A depth camera looks at the floor ahead of a robot, from inside a plastic pod on its mast. Its mount sets the aim.

Datum: the midpoint between two plastic bosses, on their end faces. These faces are upright and look rearward.
- Bosses: 6 mm in diameter, 88 mm apart, with pilot holes for 2.9 mm tapping screws driven from behind.
- Camera: 78 × 24 × 11 mm, 35 g. Its back has two M3 threads, 45 mm apart, on a line 15.7 mm above and 14.7 mm ahead of the datum.
- Aim: 59° below horizontal, straight ahead.
- Room: the pod's sloping floor lies 0.3 mm before the camera's face and parallel to it, with a slot for the view. The camera's 3 mm cable leaves its back 9 mm up the slope from the line of threads. Beside the foot, bosses for the pod's own screws leave a width of 100 mm.
- The camera is screwed on first. Both then go into the pod from behind, and all screw heads must stay within reach from there.
- The aim must need no adjustment and survive the shocks of door sills.
- 800 a year.

Two flat faces at a fixed angle are all that the camera needs, so one bend can set its aim. The bracket is laser-cut from 2 mm aluminium 5052, which takes an inside radius of 2 mm.

The foot lies flat against the rear of both bosses. From there the sheet bends by 59° and runs up and forward behind the camera, whose back then faces the right way. There is no slot or adjusting screw that could slip.

The bend needs a closer tolerance than the usual ±1°. The camera's far edge is 30 mm from the bend and only 0.3 mm off the pod's floor, so 0.6° too much would press it on to the floor. So the drawing asks for the program's 59.3° with a tolerance of +0/−1°: the press brake is set for 58.8° and must keep within 0.5° of it. At the lower limit the far edge is 0.8 mm off the floor, and the camera looks 58.3° down.

The bracket is 96 mm wide, which leaves 4 mm of metal beyond the boss screws' centres. Those holes are 5 mm from the foot's edge, and the screw heads stay clear of the bend. The camera's two holes lie 6 mm from the other edge.

All four holes are 3.2 mm. They pass the M3 and the 2.9 mm screws with little play, so the camera can hardly turn. For 35 g on so short an arm, 2 mm is ample against shocks.

The part in build123d (millimetres):

```python
"""Depth camera bracket. Its bend sets the camera's aim.

y points up and z ahead; the brief's datum, midway between the bosses' end faces, is at (0, -28, 12).
"""

import math
from build123d import *

def pair(x, y=0):
    return [(-x, y), (x, y)]


POD_BASE, POD_FACE, POD_WALL = (138, 92, 8), (112, 53, 7), 2.5
POD_FACE_PLACE = Location((0, 18, 54), (-15, 0, 0))
POD_SLOT = (74, 9, -22)
DEPTH_CAMERA, DEPTH_CAMERA_GAP, DEPTH_CAMERA_HOLES = (78, 24, 11), 0.3, pair(22.5)  # it laps the slot all round
DEPTH_BRACKET_T, DEPTH_BRACKET_Z, DEPTH_BRACKET_END, DEPTH_BRACKET_HALF = 2, 12, -33, 48
DEPTH_BOSSES = pair(44, -28)


def rounded(width, height, r, place=Location()):
    with BuildSketch() as sketch:
        RectangleRounded(width, height, r)
    return sketch.face().moved(place)


def bent(points, t, plane=Plane.XZ):
    """Section of a bent sheet round its middle line; the inside radius is one thickness."""
    path = [Vector(p) for p in points]
    ways = [(b - a).normalized() for a, b in zip(path, path[1:])]
    lefts = [Vector(-w.Y, w.X) * t / 2 for w in ways]
    shifts = [lefts[0], *((a + b) / (1 + a.normalized().dot(b.normalized())) for a, b in zip(lefts, lefts[1:])), lefts[-1]]
    with BuildSketch(plane) as sketch:
        Polygon(*[p + s for p, s in zip(path, shifts)], *[p - s for p, s in zip(path, shifts)][::-1], align=None)
        for k in range(1, len(path) - 1):
            inward = shifts[k] * math.copysign(1, ways[k - 1].cross(ways[k]).Z)
            fillet(sketch.vertices().sort_by_distance(path[k] + inward)[0], t)
            fillet(sketch.vertices().sort_by_distance(path[k] - inward)[0], 2 * t)
    return sketch.sketch


def pod_body(inset=0):
    base = rounded(POD_BASE[0] - 2 * inset, POD_BASE[1] - 2.2 * inset, POD_BASE[2] - inset, Pos(0, 0.1 * inset, -3))
    face = rounded(POD_FACE[0] - 1.6 * inset, POD_FACE[1] - 1.6 * inset, POD_FACE[2] - inset, POD_FACE_PLACE * Pos(0, -0.2 * inset, -inset))
    return Solid.make_loft([base.outer_wire(), face.outer_wire()], ruled=True)


def pod_floor():
    """The place of the depth camera's face, behind the pod's slot; its z points inward, and its y to the rear."""
    face = pod_body(POD_WALL).faces().filter_by(lambda f: abs(f.center().X) < 1).sort_by(Axis.Y)[0]
    inward = -face.normal_at()
    along = inward.cross(Vector(1, 0, 0))
    middle = face.center() + along * (POD_SLOT[2] - face.center().Y) / along.Y
    return Location(Plane(middle + inward * DEPTH_CAMERA_GAP, x_dir=(1, 0, 0), z_dir=inward))


DEPTH_PLACE = pod_floor()
DEPTH_SCREWS = [DEPTH_PLACE * Pos(x, y, DEPTH_CAMERA[2] + DEPTH_BRACKET_T) for x, y in DEPTH_CAMERA_HOLES]

m, along = DEPTH_BRACKET_T / 2, Plane(DEPTH_PLACE).y_dir
tip = (DEPTH_PLACE * Pos(0, -6, DEPTH_CAMERA[2] + m)).position
knee = tip + along * (DEPTH_BRACKET_Z - m - tip.Z) / along.Z
# Tolerance of the bend: 59.3 degrees +0/-1, as 0.6 too much would press the camera on to the pod's floor
with BuildPart() as bracket:
    extrude(bent([(DEPTH_BRACKET_END, knee.Z), (knee.Y, knee.Z), (tip.Y, tip.Z)], DEPTH_BRACKET_T, Plane.YZ), DEPTH_BRACKET_HALF, both=True)
    with Locations([(x, y, DEPTH_BRACKET_Z) for x, y in DEPTH_BOSSES]):
        Hole(3.2 / 2, DEPTH_BRACKET_T + 1)
    with Locations(DEPTH_SCREWS):
        Hole(3.2 / 2, DEPTH_BRACKET_T + 1)

result = bracket.part
```
